Inside a sealed solar fuse, a conductor must link each end cap of the cartridge to a plug contact. One unit needs two, so plan for 100,000 a year.

Take the cap's flat end as zero. The cap is plated copper, 10.3 mm across, and must not be overheated when the joint is made. The contact has a round hole, 2.7 mm across and 6.5 mm deep, which starts at 15.5 mm when the contact is in its final place; a die closes it on the conductor over 5 mm, down to 2.4 mm, and so lengthens the contact's barrel by 1.1 mm toward the cap. The space between is a plastic funnel, 7.6 mm wide at 0.5 mm and over 6 mm from 1.9 mm on.

It carries 15 A, at no more than 3.5 A/mm² anywhere. Cartridge length varies by 0.3 mm at each end, and the contacts are set to a fixed overall length. Plugging puts about 10 N along the conductor. It also holds the contact in position lengthwise, so it may not be slack.

The conductor also positions the contact, so it is solid wire and not strand: copper ETP, 2.6 mm thick. Its 5.3 mm² carries 2.8 A/mm². Where the die squeezes it to 2.4 mm, 4.5 mm² remains and the density is 3.3 A/mm², still inside the limit. A wire of 2.3 mm would already exceed it with no squeeze at all.

One end is cold headed to a disc 4 mm across and 1 mm thick, so that it can be stud-welded to the cap. A pip in the middle of its face, 0.6 mm across and 0.6 mm long, strikes the arc and melts away. That weld is over in an instant and puts little heat into the cartridge. The head clears the funnel, and its edges are rounded.

The piece is straight and 21.3 mm long once crimped, so it enters the contact's hole by 5.8 mm. That covers the whole 5 mm of the die and leaves 0.7 mm at the bottom for the cartridge's 0.3 mm. The crimp leaves a neck in the wire with a short taper at each end. It also stretches the wire by about 0.9 mm, so the piece is made 20.4 mm long, without its pip, and the contact is set 0.9 mm nearer the cap before the die closes.

CAD program (build123d, mm):

```python
"""Jumper. As welded and crimped: the pip has melted away, and the barrel has necked the wire."""

from build123d import *

WELL_FLOOR = 10
FLOAT = 0.5  # play between the contact's collar and the floor of the plastic housing round it
COLLAR_L = 1.2
EDGE_R = 0.2
CRIMP_L = 7.8
CRIMP_BORE = 2.4
CRIMP_DIE_L = 5
CRIMP_GROWTH = 1.1
WIRE_IN = 5.8  # leaves room for the fuse's tolerance in length
FUSE_L = 38
WIRE_D, HEAD_D, HEAD_L, BELL_L = 2.6, 4, 1, 0.3
SPAN = 68  # between the rear faces of the two plastic housings, one round each contact
COLLAR_END = WELL_FLOOR - FLOAT
COLLAR_AT = COLLAR_END - COLLAR_L
CRIMP_END = COLLAR_AT - CRIMP_L


def round_body(stations):
    """A solid about x through the stations (x, diameter); a third figure rounds that corner."""
    with BuildPart() as body:
        with BuildSketch() as section:
            Polygon((stations[0][0], 0), *[(x, d / 2) for x, d, *_ in stations if d], (stations[-1][0], 0), align=None)
            for x, d, *radius in stations:
                if radius:
                    fillet(section.vertices().sort_by_distance((x, d / 2, 0))[0], *radius)
        revolve(axis=Axis.X)
    return body.part


barrel = (SPAN - FUSE_L) / 2 + CRIMP_END
neck_from, neck_to = barrel - CRIMP_GROWTH, barrel + CRIMP_DIE_L

result = round_body([(0, HEAD_D, EDGE_R), (HEAD_L, HEAD_D, EDGE_R), (HEAD_L, WIRE_D, EDGE_R), (neck_from - BELL_L, WIRE_D),
                   (neck_from, CRIMP_BORE), (neck_to, CRIMP_BORE), (neck_to + BELL_L, WIRE_D), (barrel + WIRE_IN, WIRE_D)])
```
